Waste from a self-cleaning litter box drops into a bin at its back, which must hold 3.5 litres without spilling forward and lift out by hand. Sizes are in mm from the floor under the drum's middle. The bin stands on ribs at height 16 that reach from 261 to 315 behind the middle. In front of it is a wall at 252, with a motor housing 52 wide that stands out to 266 up to height 134. A spout, 164 across at its end, enters to 266 at height 273.5. Sensor hoods 21 wide, 76.5 to either side, reach 268.5 between heights 174 and 219. The base's opening at height 110 is about 390 wide and reaches back to 347; above it a removable cover leaves 407 at the bin's front and reaches back to 349. A lid sits on top. Clumps measure up to 60, and the contents weigh about 4 kg. 50,000 a year.

The space is wide and shallow, so the bin is too: about 395 mm wide and under 95 mm deep, following the round back of the box to gain volume. It is 270 mm high. Level with the sill under the spout, at height 186.5, it holds about 4.3 litres, and about 3.8 at its lowest opening; how clumps heap up in it is to be tested.

The spout must end inside the bin, so the front wall has a round notch under it, and a bay beside it for each sensor hood. That means the bin cannot go straight up. It tips back 5.7 degrees on its heel, clears the spout and then lifts out; the notches have room for that swing.

A recess in the front clears the motor housing. Behind it 62 mm remain at the tightest place, enough for a 60 mm clump.

Polypropylene resists urine and drops. The walls are 2 mm and widen toward the top, so this deep cup leaves its mould without slides.

CAD program (FreeCAD, mm):

```python
"""Bin."""

from math import atan2, cos, pi, radians, sin, tan
import FreeCAD as App
import Part
from FreeCAD import Vector

SPOUT_SLOPE, SPOUT_FROM, SPOUT_END, SPOUT_WALL = 26, (58.5, 224), 266, 2.8  # the flared spout that leads into the bin
REAR_N = 4.5
HUMP_W, HUMP_TOP, HUMP_BACK = 26, 134, 266
BEAM_X = 76.5
CAP_W = 21
CAP_LOW = 174.5
BIN_WALL = 2
BIN_LOW = 16
BIN_TOP = 286
SILL_Z = 186.5
BIN_ROWS = [(BIN_LOW, 188, 336, 255.7), (50, 205, 336.6, 255.3), (118, 207, 337.6, 254.6), (150, 212, 345.5, 254.3), (BIN_TOP, 214, 347.5, 253)]
DOWN = Vector(0, 0, -1)
REAR = Vector(0, 1, 0)
RIGHT = Vector(1, 0, 0)


def rib(at, way, along, long, thick, length, draft=0.6):
    """A flat rib with its crest, long x thick, at at; it thickens along way toward its root."""
    grow, across = 2 * length * tan(radians(draft)), way.cross(along)

    def rect(centre, a, b):
        corners = [centre + along * (i * a / 2) + across * (j * b / 2) for i, j in ((-1, -1), (1, -1), (1, 1), (-1, 1))]
        return Part.makePolygon(corners + corners[:1])

    return Part.makeLoft([rect(at, long, thick), rect(at + way * length, long + grow, thick + grow)], True, True)


def spout_r(y, wall=0.0):
    return SPOUT_FROM[0] + (y - SPOUT_FROM[1]) * tan(radians(SPOUT_SLOPE)) + wall


def rear_line(z, half, rear, front):
    """The right half of an outline like the base's, from y = front round to the middle of the rear."""
    first = atan2(front / rear, (1 - (front / rear) ** REAR_N) ** (1 / REAR_N))
    turns = [first + (pi / 2 - first) * k / 12 for k in range(13)]
    return [Vector(half * cos(t), rear * sin(t), 0) * ((abs(cos(t)) ** REAR_N + sin(t) ** REAR_N) ** (-1 / REAR_N)) + Vector(0, 0, z) for t in turns]


def bin_outline(z, inset, rows=BIN_ROWS):
    """The outline of the bin, or of its lid, at height z: straight in front, like the base behind."""
    low, high = next(pair for pair in zip(rows, rows[1:]) if z <= pair[1][0])
    half, rear, front = (a + (b - a) * (z - low[0]) / (high[0] - low[0]) for a, b in zip(low[1:], high[1:]))
    right = rear_line(z, half - inset, rear - inset, front + inset)
    left = [Vector(-p.x, p.y, z) for p in right[-2::-1]]
    curve = Part.BSplineCurve()
    curve.interpolate(Points=right + left, Parameters=[float(k) for k in range(25)])
    spline = curve.toShape()

    # the corner round touches both the front line and the curve
    r, y = 14 - inset, right[0].y
    start, end = 0.0, 12.0
    for _ in range(60):
        t = (start + end) / 2
        if spline.valueAt(t).y + r * spline.tangentAt(t).x < y + r:
            start = t
        else:
            end = t
    touch, tangent = spline.valueAt(t), spline.tangentAt(t)
    centre = touch + Vector(-tangent.y, tangent.x, 0) * r
    foot = Vector(centre.x, y, z)
    middle = (touch - centre) + (foot - centre)
    middle = centre + middle * (r / middle.Length)

    def flip(p):
        return Vector(-p.x, p.y, p.z)

    return Part.Wire([
        curve.toShape(t, 24 - t),
        Part.Arc(flip(touch), flip(middle), flip(foot)).toShape(),
        Part.LineSegment(flip(foot), foot).toShape(),
        Part.Arc(foot, middle, touch).toShape(),
    ])


def bin_body(inset):
    body = Part.makeLoft([bin_outline(max(z, BIN_LOW + inset), inset) for z, *_ in BIN_ROWS], True, True)
    return body.cut(rib(Vector(0, HUMP_BACK - 10 + inset, HUMP_TOP + 3 + inset), DOWN, RIGHT, 2 * (HUMP_W + 2 + inset), 23, 130, 1))


def bin_notch(grow=0.0):
    """The opening in the bin's front wall: a round sill under the spout, and a bay for each sensor hood, all with room for the bin to tip."""
    r, low, near, far = spout_r(SPOUT_END, SPOUT_WALL) + 1 + grow, CAP_LOW - 6.5 - grow, BEAM_X - CAP_W / 2 - 1.5 - grow, BEAM_X + CAP_W / 2 + 1.5 + grow
    right = [(near - 3.5, SILL_Z + 55), (near, low), (far, low), (far + 7, BIN_TOP + 10)]
    points = [Vector(x, 245, z) for x, z in right] + [Vector(-x, 245, z) for x, z in reversed(right)]
    outline = Part.makePolygon(points + points[:1])
    sill = Part.makeCylinder(r, 20, Vector(0, 245, SILL_Z - grow + r), REAR)
    return sill.fuse(Part.Face(outline).extrude(REAR * 20))


waste = bin_body(0).cut(bin_body(BIN_WALL)).cut(bin_notch())

result = waste
Part.show(result)
```
